Four hundred times a year we need a stop that keeps a machine's foot from sliding off a skate's round turntable when the skate pulls or brakes, with up to 44 kN. The foot's straight side meets it 93 mm from the table's axis, and the table, flat to a radius of 158 mm, offers three M10 threads, 12.5 mm deep, on a radius of 116 mm: one straight behind the middle of that contact and one 20 degrees to either side. The machine's bed may pass only 40 mm above the table, so screw heads and all must stay below that.

The stop fills the part of the table that the foot leaves free: a circle segment with a straight face 93 mm from the axis and a back of 147 mm radius. This gives about 215 mm of flat face and 54 mm of depth against tipping, and nothing sticks out past the table.

It is 30 mm high, which leaves 10 mm under the lowest bed. The three screws sit in 20 mm counterbores, 15 mm deep, so their heads end 5 mm below the top. M10 x 25 screws then reach 10 mm into the threads. If friction under the block fails, they share 44 kN in shear: 44,000 / (3 x 58 mm²) = 253 N/mm², which class 12.9 takes with ample reserve.

It is milled from S355 flat bar, with outline and holes from one side. The sharp tips are rounded to 3 mm.

The model, in CadQuery:

```python
"""Stop block."""

import math
import cadquery as cq

CLEAR = {3: 3.4, 4: 4.5, 5: 5.5, 8: 9, 10: 11, 12: 13.5}  # clearance holes to ISO 273
STOP_H = 30
BLOCK_R, BLOCK_CHORD, BLOCK_TIP = 147, 93, 3
BLOCK_SCREW_R, BLOCK_SCREW_ANGLES, BLOCK_SINK_D, BLOCK_SINK = 116, (70, 90, 110), 20, 15


def polar(radius, angle):
    return radius * math.cos(math.radians(angle)), radius * math.sin(math.radians(angle))


BLOCK_SCREWS = [polar(BLOCK_SCREW_R, a) for a in BLOCK_SCREW_ANGLES]

half_chord = math.sqrt(BLOCK_R**2 - BLOCK_CHORD**2)

block = (
    cq.Workplane("XY")
    .moveTo(-half_chord, BLOCK_CHORD)
    .lineTo(half_chord, BLOCK_CHORD)
    .threePointArc((0, BLOCK_R), (-half_chord, BLOCK_CHORD))
    .close()
    .extrude(STOP_H)
    .edges("|Z")
    .fillet(BLOCK_TIP)
    .faces(">Z")
    .workplane(origin=(0, 0, STOP_H))
    .pushPoints(BLOCK_SCREWS)
    .cboreHole(CLEAR[10], BLOCK_SINK_D, BLOCK_SINK)
)

result = block
```
